Inside the robot's mast an energy chain hangs right beside the lane where the arms push totes through. If it sways it will be hit. Separate the two.

The mast has cross rungs of 30 x 60 slotted profile, centres at 320 mm above the floor and every 420 mm up from there. Each has two 8 mm slots, 15 mm above and below its centre. From the rungs' front face the chain's loop takes up the space from 24 to 156 mm forward. As the lift runs, the loop's bend comes down to 243 mm above the floor and its moving side goes up to 3,300. Measured from the lane's middle, the chain's near side is at 269 mm and the arms reach out to 256. The arms enter the mast at heights between 410 and 2,230 mm.

The chain will rub on your part as it runs, so no edges or screw heads on that side. 300 a year.

There are 13 mm between chain and arms, so the divider has to be thin sheet. I place 2 mm of 5052 with its faces at 264 and 266 mm. That leaves 8 mm to the arms and 3 to the chain, which can lean on a smooth anodised face.

The arms go up to 2,230 mm, so the sheet runs from 295 to 2,445 and is fixed to six rungs. It reaches 159 mm forward of the rungs, just past the chain's loop.

A bend along the full 2,150 mm would need a long press brake. Instead, six tabs, each 50 mm high, are bent at the rungs, and the web between them stops 6 mm short of the rungs' face.

Each tab has two 6.6 mm holes, 30 mm apart, for M6 screws into the rung's two slots. The tabs turn toward the lane, so no screw head faces the chain.

Two edges still do. The chain runs up to 855 mm above the sheet and 52 mm below it, so it would scrape on the top and bottom edges if they were square. Both are rounded to 1 mm on the chain's side, before the sheet is anodised.

The part in FreeCAD (millimetres):

```python
"""Chain screen, drawn in its place in the robot: the rungs' front face is at x = 265 and forward is -x; y = 0 is the lane's middle, with the chain toward -y; z = 0 is the floor."""

import FreeCAD as App
import Part
from FreeCAD import Vector

BACK = Vector(-1, 0, 0)
FREE = {3: 3.4, 4: 4.5, 5: 5.5, 6: 6.6, 8: 9, 10: 11, 12: 13.5}
RUNG_X, RUNG_Z, RUNG_W, RUNG_H, RUNGS = 280, 320, 30, 60, 8
TRAY_PITCH = 420
SCREEN_X, SCREEN_Y, SCREEN_T, SCREEN_TAB, SCREEN_SCREW_Y, SCREEN_RUNGS = 106, 266, 2, (26, 50), 250, 6  # between the lift's chain and the arms' lane


def bent(t, r, x, y, long):
    """The section of a bent sheet with its outside corner at (x, y) and legs toward -x and +y; r is the bend's inside radius."""
    centre = Vector(x - t - r, y + t + r, 0)
    diagonal = Vector(1, -1, 0).normalize()
    a, b = Vector(x - long, y, 0), Vector(centre.x, y, 0)
    c, d = Vector(x, centre.y, 0), Vector(x, y + long, 0)
    e, f = Vector(x - t, y + long, 0), Vector(x - t, centre.y, 0)
    g, h = Vector(centre.x, y + t, 0), Vector(x - long, y + t, 0)
    curves = [
        Part.LineSegment(a, b),
        Part.Arc(b, centre + diagonal * (r + t), c),
        Part.LineSegment(c, d),
        Part.LineSegment(d, e),
        Part.LineSegment(e, f),
        Part.Arc(f, centre + diagonal * r, g),
        Part.LineSegment(g, h),
        Part.LineSegment(h, a),
    ]
    return Part.Face(Part.Wire([curve.toShape() for curve in curves]))


RUNG_LEVELS = [RUNG_Z + TRAY_PITCH * k for k in range(RUNGS)]
RUNG_BORES = (-RUNG_H / 4, RUNG_H / 4)
SCREEN_SCREWS = [z + v for z in RUNG_LEVELS[:SCREEN_RUNGS] for v in RUNG_BORES]

face, levels, (long, high) = RUNG_X - RUNG_W / 2, RUNG_LEVELS[:SCREEN_RUNGS], SCREEN_TAB
bottom, top = levels[0] - high / 2, levels[-1] + high / 2

screen = Part.makeBox(face - 3 * SCREEN_T - SCREEN_X, SCREEN_T, top - bottom, Vector(SCREEN_X, -SCREEN_Y, bottom))

# a tab on each rung
tab = bent(SCREEN_T, SCREEN_T, face, -SCREEN_Y, long).extrude(Vector(0, 0, high))
screen = screen.multiFuse([tab.translated(Vector(0, 0, z - high / 2)) for z in levels]).removeSplitter()

screws = [Part.makeCylinder(FREE[6] / 2, SCREEN_T, Vector(face, -SCREEN_SCREW_Y, z), BACK) for z in SCREEN_SCREWS]
screen = screen.cut(Part.makeCompound(screws))

ends = [
    e for e in screen.Edges
    if abs(e.CenterOfMass.y + SCREEN_Y) < 1e-3
    and min(abs(e.CenterOfMass.z - bottom), abs(e.CenterOfMass.z - top)) < 1e-3
]
screen = screen.makeFillet(1, ends)  # the chain runs past the bottom and top edges; rounded before anodising

result = screen
Part.show(result)
```
